- This is the top cover over a floor robot's dust bin. The user opens it by hand from the rear edge, where the housing has a finger notch 46 wide, down to z = 57.5.
- Datum: floor z = 0, middle of the body, front −y, mm.
- Opening in the housing: radius 132.5, front edge at y = −40.7, resting rib at z = 60, outside face at z = 62. Under the lid, the housing's floor is at z = 56.6, and the bin's top, between x = ±76.3 and from y = −32.6 to 93.6, at z = 58.
- Hinge: a fixed bar of radius 2 between x = ±113, at y = −37.7, z = 59.5. A 2 mm steel pin stands 7 out of each end.
- Beside the bar, channels from |x| = 113.1 to 120 are free below, and open in front under the housing's deck, whose underside is at z = 60. In each, a stop face slopes 45° down to the rear from the hinge axis, usable 16 to 18.5 from it. The lid must stop there at 100° open. Behind the stop, the channel has a floor that rises from z = 49 at y = −26.7 to z = 56.6 at y = 46.
- Catch: a socket at x ±4.7, y 120.3 to 124.2, with its lower edge at z = 44. It must let go at about 3 N, since the robot's tail lifts at 4 N.
- Open, the lid takes 4 N at its far edge before the robot tips.
- 100,000 a year.

The hardest load comes when the lid is open. 4 N at the rim, 170 mm from the hinge, makes 680 N mm, and the stops lie only about 17 mm from the axis: 20 N on each side. A bare 2 mm plate with two small ears would take that badly. So two webs, each 1.7 thick, run back under each ear and join in front in one lug that meets the stop.

The ears are 6.6 wide with 2.2 mm bores on the pins, rounded about the hinge so that they turn beside the bar.

The catch is a hook 8 wide and 1.4 thick, moulded on. It bends about 0.9 mm to pass the socket's edge, some 2.4 N sideways. With its face at 35 degrees to the pull and a friction of 0.3, that becomes about 3 N.

ABS, injection moulded, bends that far safely and gives a good outside face. Two pins form the bores and a slide the barb.

The part in CadQuery (millimetres):

```python
"""Lid."""

import math
import cadquery as cq

WALL = 2
RIB = 1.2
RIB_COVE = 0.5
PIN_FREE = 2.2
TOP = 62
LID_R = 132
DECK = TOP - WALL  # underside of the lid
TRAY = 56.6  # the housing's floor under the lid
HINGE_Y, HINGE_Z, KNUCKLE_R = -37.7, 59.5, 2.5
BAR_HALF = 113
LID_Y = HINGE_Y + 2.4
LID_CORNER = 10.5
LID_NOOK = 1.2
EAR_X = BAR_HALF + 0.4
EAR_L = 6.6
LID_OPEN, STOP_ANGLE, STOP_R = 100, 45, (15.6, 18.5)  # the lid's stop: its slope, and its reach from the hinge
KEEL_X, KEEL_T, KEEL_R, KEEL_END = (114.5, 118.5), 1.7, 14, 46  # two webs under each ear
KEEL_TIP, KEEL_DRAFT = HINGE_Z - KEEL_R - 1, 0.55
HOOK_Y, HOOK_Z, HOOK_W, HOOK_T, BARB = 124, 44, 8, 1.4, 1.1
RAMP = 35  # degrees between the holding face of the hook's barb and the pull
RAMP_RISE = 1 / math.tan(math.radians(RAMP))
BARB_Z = HOOK_Z + 0.25 - BARB * RAMP_RISE


def blended(block):
    """A feature whose root runs with the radius RIB_COVE into the underside of the lid."""
    ground = cq.Workplane("XY", origin=(0, 0, DECK)).box(400, 400, 1, centered=(True, True, False))
    root = cq.selectors.BoxSelector((-150, -150, DECK - 0.01), (150, 150, DECK + 0.01), boundingbox=True)
    return block.union(ground).edges(root).fillet(RIB_COVE).cut(ground)


def swing(r, angle):
    """(y, z) at r from the lid's hinge, angle degrees under the shut lid."""
    return HINGE_Y + r * math.cos(math.radians(angle)), HINGE_Z - r * math.sin(math.radians(angle))


LUG = [swing(KEEL_R, STOP_ANGLE + LID_OPEN), swing(STOP_R[1], STOP_ANGLE + LID_OPEN), swing(STOP_R[1], 160), swing(KEEL_R + 1, 170), swing(2, 170)]  # on each keel

# room for the hinge bar
bar_room = (
    cq.Workplane("XY", origin=(0, (LID_Y - 50) / 2, TRAY))
    .box(2 * EAR_X, LID_Y + 50, TOP - TRAY, centered=(True, True, False))
    .edges("|Z")
    .fillet(LID_NOOK)
)

# keels: they brace the ears, and their lugs meet the stop: the robot tips at 4 N on the open lid, long before they yield
keel_mid = sum(KEEL_X) / 2
keel_gap = KEEL_X[1] - KEEL_X[0] - KEEL_T
flare = (DECK - KEEL_TIP) * math.tan(math.radians(KEEL_DRAFT))
gap = (  # the two webs join in one lug
    cq.Workplane("XY", origin=(keel_mid, HINGE_Y - 5 - flare, KEEL_TIP))
    .rect(keel_gap + 2 * flare, 130, centered=(True, False))
    .extrude(DECK - KEEL_TIP, taper=KEEL_DRAFT)
)
webs = (
    cq.Workplane("XY", origin=(keel_mid, 0, DECK))
    .rect(KEEL_X[1] - KEEL_X[0] + KEEL_T, 150)
    .extrude(KEEL_TIP - DECK, taper=KEEL_DRAFT)
    .cut(gap)
)
profile = (
    cq.Workplane("YZ", origin=(-150, 0, 0))
    .polyline([*LUG, (HINGE_Y, DECK), (KEEL_END + 18, DECK), (KEEL_END - 0.5, TRAY + 0.6), swing(KEEL_R, STOP_ANGLE)])
    .threePointArc(swing(KEEL_R, 90), LUG[0])
    .close()
    .extrude(300)
)
for corner, radius in ((LUG[0], 1.2), (swing(KEEL_R, STOP_ANGLE), 4)):
    profile = profile.edges(cq.selectors.NearestToPointSelector((0, *corner))).fillet(radius)
# they run out short of the rim, and their roots keep clear of the hinge bar
rim = cq.Workplane("XY", origin=(0, 0, TRAY)).circle(LID_R + 10).circle(LID_R - 1).extrude(DECK - TRAY)
keels = blended(webs).intersect(profile).cut(rim).cut(bar_room).mirror("YZ", union=True)

# plate
edge_y = HINGE_Y - KNUCKLE_R
edge_x = math.sqrt(LID_R**2 - edge_y**2)
lid = (
    cq.Workplane("XY", origin=(0, 0, DECK))
    .moveTo(edge_x, edge_y)
    .threePointArc((0, LID_R), (-edge_x, edge_y))
    .close()
    .extrude(WALL)
    .edges("|Z and <Y")
    .fillet(LID_CORNER)
    .cut(bar_room)
    .faces(">Z")
    .edges()
    .fillet(0.8)
)

# the ears are round about the hinge
slant = KNUCKLE_R * math.sqrt(0.5)
around = (
    cq.Workplane("YZ", origin=(-150, HINGE_Y, HINGE_Z))
    .moveTo(0, KNUCKLE_R)
    .threePointArc((-slant, slant), (-KNUCKLE_R, 0))
    .lineTo(-5, 0)
    .lineTo(-5, KNUCKLE_R + 1)
    .lineTo(0, KNUCKLE_R + 1)
    .close()
    .extrude(300)
)
ear_h = DECK - HINGE_Z
ears = (
    cq.Workplane("YZ", origin=(EAR_X, HINGE_Y, HINGE_Z))
    .moveTo(KNUCKLE_R, 0)
    .lineTo(KNUCKLE_R, ear_h)
    .lineTo(math.sqrt(KNUCKLE_R**2 - ear_h**2), ear_h)
    .threePointArc((-KNUCKLE_R, 0), (KNUCKLE_R, 0))
    .close()
    .extrude(EAR_L)
    .mirror("YZ", union=True)
)
pin = cq.Workplane("YZ", origin=(-LID_R, HINGE_Y, HINGE_Z)).circle(PIN_FREE / 2).extrude(2 * LID_R)
lid = lid.cut(around).union(ears).union(keels).cut(pin)

# rib along the straight edge
rib = (
    cq.Workplane("XY", origin=(0, LID_Y + 0.8 + RIB / 2, DECK))
    .rect(2 * KEEL_X[0], RIB)
    .extrude(TRAY + 0.6 - DECK, taper=0.6)
)
lid = lid.union(blended(rib))

# hook
hook = (
    cq.Workplane("YZ", origin=(-HOOK_W / 2, 0, 0))
    .polyline([
        (HOOK_Y, DECK),
        (HOOK_Y, BARB_Z + BARB * RAMP_RISE),
        (HOOK_Y + BARB, BARB_Z),
        (HOOK_Y + BARB, BARB_Z - 0.5),
        (HOOK_Y - 0.4, BARB_Z - 3.3),
        (HOOK_Y - HOOK_T + 0.2, BARB_Z - 3.3),
        (HOOK_Y - HOOK_T, DECK),
    ])
    .close()
    .extrude(HOOK_W)
)

result = lid.union(hook)
```
